- The straight middle of a helium vessel, closed by a domed cap at each end.
- It sees 28 bar; stress must stay under two thirds of yield.
- Datum: the floor. The lower cap's rim is 75 mm above it and the upper cap's rim 294.5 mm.
- Both caps have a bore of 146.4 mm, drawn and so slightly oval, and must overlap this piece by 20 mm. Each joint is made at the cap's rim and is gas-tight for good.
- Inside, 2.3 litres of carbon must fit in 167 mm of height. The packing's discs are made to suit the bore.
- Helium with traces of oil inside; bare and clean.
- 3,000 a year.

A stock tube of P355, 146 × 3 mm, meets everything with little cutting. Its 140 mm bore holds 2.57 litres in 167 mm. Hoop stress at 28 bar is 67 MPa (2.8 × 143 / 6), against 237 allowed.

It is sawn and faced to 259.5 mm: 219.5 mm between the rims plus two laps of 20 mm. As it comes, the tube would have only 0.2 mm a side in the caps, too little for an oval one. Both ends are therefore turned to 145.4 mm, which gives 0.5 mm a side, with a 2 mm lead-in at 20°.

The turned part stops exactly at the cap's rim. There the tube is back to 146 mm, so the fillet weld has a narrow gap to close and a full 3 mm wall under it.

The model, in build123d:

```python
"""Shell. z = 0 is its lower end, 55 mm above the floor."""

from math import radians, tan
from build123d import *

HEIGHT = 368
SHELL_D = 146
WALL = 3
CAP_D = 152.4
CAP_H = 73.5
APEX_Z = 1.5  # the lower dome clears the floor
LAP = 20
LAP_PLAY = 1  # on diameter; takes up the drawn cap's scatter and ovality
LAP_D = CAP_D - 2 * WALL - LAP_PLAY  # the shell's ends are turned to this
LAP_LEAD = 2
LEAD_ANGLE = 20  # at the shell's ends, from the axis
BORE = SHELL_D - 2 * WALL
SHELL_Z = APEX_Z + CAP_H - LAP
SHELL_L = HEIGHT - CAP_H + LAP - SHELL_Z


def lead_in(length):
    """How far a lead-in of this length changes the radius."""
    return length * tan(radians(LEAD_ANGLE))


bore, lap, tube = BORE / 2, LAP_D / 2, SHELL_D / 2
with BuildPart() as shell:
    with BuildSketch(Plane.XZ):
        Polygon((bore, 0), (lap - lead_in(LAP_LEAD), 0), (lap, LAP_LEAD), (lap, LAP), (tube, LAP),
                (tube, SHELL_L / 2), (bore, SHELL_L / 2), align=None)
    revolve()
    mirror(about=Plane.XY.offset(SHELL_L / 2))

result = shell.part
```
